- Covers the top of a clean bench's canopy, which holds lamp wiring and the control board. Keeps dust and drips out, and comes off for service.
- Canopy top: 1200 mm wide over the side cheeks, 375 front to back. Datum: its centre. The cheeks are 1.21 thick and end level with the lips.
- Along the front and rear edges the canopy has flat lips 20 mm wide; between them it is open.
- M4 threads in the lips, 175.5 before and behind the centre, at mid-width and 540 to each side.
- It must not stick out past the canopy's faces, and may sag 1 mm.
- No load but its own weight. Indoors, wiped now and then.
- 300 a year.

Nothing rests on this cover, so the question is whether it needs folded edges. It does not. A flat 1.21 mm steel sheet spanning 351 mm between its screw rows sags about 0.5 mm under its own weight, and the lips support both long edges.

Without folds it is a single laser-cut blank, powder coated, and it lies flush on the lips.

It measures 1197.6 x 371 mm. That stops 2 mm short of the canopy's front and back and 1.2 mm short of each side, so a small error in the cabinet does not leave an edge standing out. The corners are rounded to 4 mm for the hands that lift it.

Six 5 mm holes for the M4 screws allow 0.5 mm of error each way.

At the sides the lid needs a seal to keep dust and drips out. It ends right at the cheeks' inner faces and laps neither, so a shift of 0.5 mm in the holes opens a slit that wide over the wiring. A strip of soft self-adhesive closed-cell foam, 10 x 10 mm and 335 long, closes it on each side. It is stuck to the cheek's inner face between the lips, with its top 1 mm above them, so that the lid presses on it from above. Stuck under the lid and pressing sideways, it would catch on the cheek each time the lid goes on. The strips are fitted after powder coating and stay on the cheeks when the lid comes off.

The model, in CadQuery:

```python
"""Lid."""

import cadquery as cq

T = 1.21
LIP = 20
WIDTH = 1200
HOOD_W = WIDTH - 2 * T
FASCIA_Y = 225
WALL_Y = 600
FOAM_W = 16
SCREW_IN = LIP - FOAM_W / 2
CANOPY_Y = (FASCIA_Y + WALL_Y) / 2
CLEAR = {3: 3.4, 4: 5, 6: 7}

LID_SCREWS = [(x, y - CANOPY_Y) for y in (FASCIA_Y + SCREW_IN, WALL_Y - SCREW_IN) for x in (-540, 0, 540)]


def slab(size, radius, t):
    return cq.Workplane("XY").rect(*size).extrude(t).edges("|Z").fillet(radius)


# Ends at the cheeks' inner faces; foam strips stuck to those seal the sides
lid = (
    slab((HOOD_W, WALL_Y - FASCIA_Y - 2 * SCREW_IN + LIP), 4, T)
    .faces(">Z")
    .workplane(origin=(0, 0, T))
    .pushPoints(LID_SCREWS)
    .hole(CLEAR[4])
)

result = lid
```
